- Guides the right edge of a fume cabinet's vertical sash, and holds its lock, closed switch and upper stop.
- Datum: x outward from the opening's edge, y back from the cabinet's front, z up from the deck.
- It fits between the front wall (y 8) and a liner's edge (y 50, x 0 to 8), from z 0 to 1000. The roof's cut-out ends at x 35.
- The sash's bottom rail is 20 mm thick, centred at y 25, and reaches x 25. Above the rail the sash is that thick only to x 12; from there a 5 mm fin, y 15 to 20, runs on to x 25. A cable runs up behind the fin, at x 18, y 25.
- The sash's rail has its top at z 70 when shut, and must stop at z 740.
- From the hollow post behind come an M6 stop screw at x 19; an M12 x 1 switch at x 19, z 45; and an M12 x 1 bolt lock with a 22 mm body at z 75. A hand may pull the locked sash up with 100 N.
- A fixed 5 mm pane, centred at y 43, enters 6 mm. It stands at z 690 on a 4 mm block.
- Solvent vapour. 30 a year.

Everything about the sash's right edge meets in this one bar, 32 x 42 x 1,000 mm. It is milled from 35 mm polypropylene sheet, which welds to the front and the liner.

The sash runs in a groove 22 mm wide and 26 mm deep, with 1 mm of play at front, back and end. The groove lies toward the front: the wall before it is 6 mm, the wall behind it 14 mm. That thick rear wall gives real thread length to the stop screw, switch and lock, which are all screwed in from the post.

The stop's hole is at z 743, so the underside of its 6 mm screw meets the rail at 740. The lock's hole is at x 20, where its 22 mm body just clears the liner, by 1 mm.

For the fixed pane there is a second groove, 6 mm wide and 8 mm deep. It starts at z 686, where its end carries the block, and is open at the top so that the pane can be lowered in.

The model, in OpenSCAD:

```openscad
// Right track.

$fn = 96;

WALL = 8;
BAR = 20;
DECK_Z = 910;
ROOF_Z = 1910;
OPEN_X = 500;
SWITCH_D = 12;
SASH_Z = 1420;  // the rail's underside
SASH_Y = 25;
SASH_T = BAR;
RAIL_H = 50;
GLAZING_W = 6;
GLAZING_DEEP = 8;
BUFFER_H = 20;
SASH_UP = 180;
TRACK_Y = 50;
TRACK_W = 32;
TRACK_GROOVE = 26;
TRACK_SLOT = SASH_T + 2;
SASH_STOP = [519, SASH_Z + RAIL_H + SASH_UP + 3];  // x, z of the stop screws
SASH_SWITCH = [519, DECK_Z + BUFFER_H + RAIL_H / 2];
BOLT_D = 8;
SASH_LOCK = [520, DECK_Z + BUFFER_H + RAIL_H + 1 + BOLT_D / 2];  // x, z
HEADER_Y = 43;
HEADER_Z = 1600;
SETTING_T = 4;

length = ROOF_Z - DECK_Z;
header = HEADER_Z - SETTING_T - DECK_Z;
eps = 0.01;


module block(x0, x1, y0, y1, z0, z1) {
    translate([x0, y0, z0])
        cube([x1 - x0, y1 - y0, z1 - z0]);
}


// From the track's face at TRACK_Y into the sash groove; place is x, z.
module bore(place, d) {
    translate([place[0] - OPEN_X, TRACK_Y + eps, place[1] - DECK_Z])
        rotate([90, 0, 0])
            rotate(180 / $fn)  // a flat, not a corner, toward the groove's wall
                cylinder(d = d, h = TRACK_Y - SASH_Y + eps);
}


// x = 0 is the face toward the opening, z = 0 the deck.
difference() {
    block(0, TRACK_W, WALL, TRACK_Y, 0, length);
    block(-eps, TRACK_GROOVE, SASH_Y - TRACK_SLOT / 2, SASH_Y + TRACK_SLOT / 2, -eps, length + eps);

    // stopped groove for the fixed pane
    translate([-eps, HEADER_Y - GLAZING_W / 2, header])
        rotate([90, 0, 90])
            linear_extrude(GLAZING_DEEP + eps)
                offset(r = 2) offset(delta = -2)
                    square([GLAZING_W, length]);

    bore(SASH_STOP, 6);  // M6
    for (place = [SASH_SWITCH, SASH_LOCK])
        bore(place, SWITCH_D);  // M12 x 1
}
```
